- The part pulls a cutter arbor into the taper of a grinder's hollow work spindle, and keeps it seated.
- Measure everything from the spindle's nose face, toward the rear.
- Arbor: its Morse 5 shank is 44.4 mm across at the nose and ends at 129.5 mm, with an M20 thread open to the rear and 40 mm deep.
- Spindle: bore 21 mm from 137.5 mm to its rear face at 478 mm.
- A standard M20 nut, 18 mm high, bears on that rear face.
- A cover's inner wall stands at 500 mm; it is taken off for access.
- The part must be held from the rear while the nut is turned.
- Loads: 300 N in any direction at the cutter's rim, up to 112.5 mm from the axis and 121 mm in front of the nose; hand tightening of the nut to 90 N m.
- It turns with the spindle at up to 32 rpm, in a dry space.
- 20 a year.

Tightening governs, not grinding. At 90 N m the nut pulls about 90 / (0.2 x 0.02) = 22.5 kN. Over the 225 mm² root of an M20 thread that is 100 MPa, a modest stress for 42CrMo4. Tipping about the edge of the taper's mouth, 22 mm from the axis, adds at most 300 x √(121² + 134.5²) / 22 = 2.5 kN.

Plain 20 mm bright bar passes the 21 mm bore without any turning of its length, so only the ends are worked on the lathe.

The bar runs from 94.5 to 498 mm. In front, 35 mm of thread engages the arbor and ends 5 mm short of the end of its full thread. At the rear, the thread begins 15 mm inside the spindle to give the nut take-up. It ends 2 mm beyond the nut and 2 mm short of the cover. The bar has no shoulder to stop it there: with the arbor seated, screw it in until 20 mm stands out of the spindle. Run home, it leaves the nut only 15 mm of thread; one turn of 2.5 mm too few, and it meets the cover.

A 10 mm hexagon socket, 8 mm deep, is broached in the rear end. A key there screws the bar into the arbor and holds it against the nut.

The model, in CadQuery:

```python
"""Drawbar."""

import math
import cadquery as cq

WORK_SPINDLE_L = 478
MT5_L = 129.5

DRAWBAR_THREADS, DRAWBAR_KEY = [(MT5_L - 35, MT5_L + 5), (WORK_SPINDLE_L - 15, WORK_SPINDLE_L + 20)], (10, 8)

start, end = DRAWBAR_THREADS[0][0], DRAWBAR_THREADS[1][1]
flats, deep = DRAWBAR_KEY

bar = (
    cq.Workplane("XY", origin=(0, 0, start))
    .circle(20 / 2)
    .extrude(end - start)
    .edges("%CIRCLE")
    .chamfer(1.5)
)

# A hexagon socket in the end of a shaft along z, with room for the broach's chips.
socket = (
    cq.Workplane("XY", origin=(0, 0, end))
    .polygon(6, 2 * flats / math.sqrt(3))
    .extrude(-deep)
)
chip_room = (
    cq.Workplane("XY", origin=(0, 0, end))
    .circle((flats + 0.2) / 2)
    .extrude(-(deep + 4))
)

result = bar.cut(chip_room).cut(socket)
```
